- Bumper on the toe of a soccer robot's foot. It meets the ball, other robots and the ground.
- 12 a year; the same piece should fit left and right feet.
- Datum: the top of the metal sole is z = 0, its centre line x = 0; y runs backward, and the sole's front edge is at y = -94.
- The sole is 90 mm wide and 10 mm thick, with 3.2 mm holes at x = -19, 0 and 19, y = -81. Screws come up from below through 2.5 mm of metal.
- Two front cleats, 15 mm across at the top, stand under the sole at x = -37.5 and 37.5, y = -86.5. They reach from z = -10 to the ground.
- The ankle turns behind y = -35.
- The ground lies at z = -26.5, and the foot must still roll over its toe.
- Load: the hip at full torque pushes the toe with about 25 N; kicks and falls add short blows.

This is a wearing piece that gets broken and replaced, so it should be cheap and tough: PETG, printed from filament. Its top is one flat face at z = 14. Printed upside down on that face, it needs no support.

A lip across the full 90 mm stands up to 9.5 mm in front of the sole and covers the upper 7.5 mm of its edge. A blow then presses the guard against the metal rather than shearing its screws. The lip stays 19 mm above the ground, its ends are bevelled, and it is 2.5 mm shorter over the front cleats.

Behind it a solid block, 50 x 18 x 14 mm, takes three 2.9 mm tapping screws in 2.4 mm holes. A 3 mm plate runs back from the block to y = -42, held up by a 6 mm rib. The guard is symmetrical, so it fits both feet.

CAD program (CadQuery, mm):

```python
"""Toe guard. Stands on the sole's top, z = 0, with its lip over the front edge."""

import cadquery as cq

BOTH = (1, -1)
PILOT_HOLE = {2.2: 1.8, 2.9: 2.4}  # for screws that cut their thread in plastic
SOLE_W = 90
SOLE_Y = (-94, 66)
CLEAT_D = 15
CLEATS = [(s * (SOLE_W - CLEAT_D) / 2, y) for s in BOTH for y in (-86.5, 54)]
TOE_H, TOE_PLATE_W, TOE_PLATE_T, TOE_PLATE_END = 14, 56, 3, -42
TOE_LIP = [(0, -7.5), (-2, -7.5), (-9.5, 6.5), (-5.5, TOE_H), (0, TOE_H)]  # from the sole's upper front edge
TOE_RELIEF = 2.5  # the lip ends this much higher over each cleat
TOE_SCREWS, TOE_BEVEL = [(x, -81) for x in (-19, 0, 19)], (3, 6)  # the lip's ends are bevelled
TOE_FOOT, TOE_RIB = (50, 18), 6  # the block and the rib under the plate


def mirrored(half):
    """A closed outline from its right half."""
    return half + [(-x, y) for x, y in reversed(half)]


lip = (
    cq.Workplane("YZ")
    .polyline([(SOLE_Y[0] + y, z) for y, z in TOE_LIP])
    .close()
    .extrude(SOLE_W / 2, both=True)
)
nose = SOLE_Y[0] + min(y for y, _ in TOE_LIP)
bevelled = (
    cq.Workplane("XY")
    .polyline(mirrored([(SOLE_W / 2 - TOE_BEVEL[0], nose), (SOLE_W / 2, nose + TOE_BEVEL[1]), (SOLE_W / 2, SOLE_Y[0])]))
    .close()
    .extrude(TOE_H, both=True)
)
reliefs = (
    cq.Workplane("XY", origin=(0, 0, TOE_LIP[0][1]))
    .pushPoints([(x, SOLE_Y[0]) for x, y in CLEATS if y < 0])
    .box(CLEAT_D, CLEAT_D, TOE_RELIEF, centered=(True, True, False))
)
plate = cq.Workplane("XY", origin=(0, SOLE_Y[0], TOE_H - TOE_PLATE_T)).box(
    TOE_PLATE_W, TOE_PLATE_END - SOLE_Y[0], TOE_PLATE_T, centered=(True, False, False)
)
foot = cq.Workplane("XY", origin=(0, SOLE_Y[0], 0)).box(*TOE_FOOT, TOE_H, centered=(True, False, False))
rib = (
    cq.Workplane("YZ")
    .polyline([
        (SOLE_Y[0] + TOE_FOOT[1], 0),
        (TOE_PLATE_END, TOE_H - TOE_PLATE_T),
        (SOLE_Y[0] + TOE_FOOT[1], TOE_H - TOE_PLATE_T),
    ])
    .close()
    .extrude(TOE_RIB / 2, both=True)
)

guard = lip.intersect(bevelled).cut(reliefs).union(plate).union(foot).union(rib)
guard = (
    guard.faces(">Z")
    .workplane(origin=(0, 0, TOE_H))
    .pushPoints(TOE_SCREWS)
    .hole(PILOT_HOLE[2.9])
)

result = guard
```
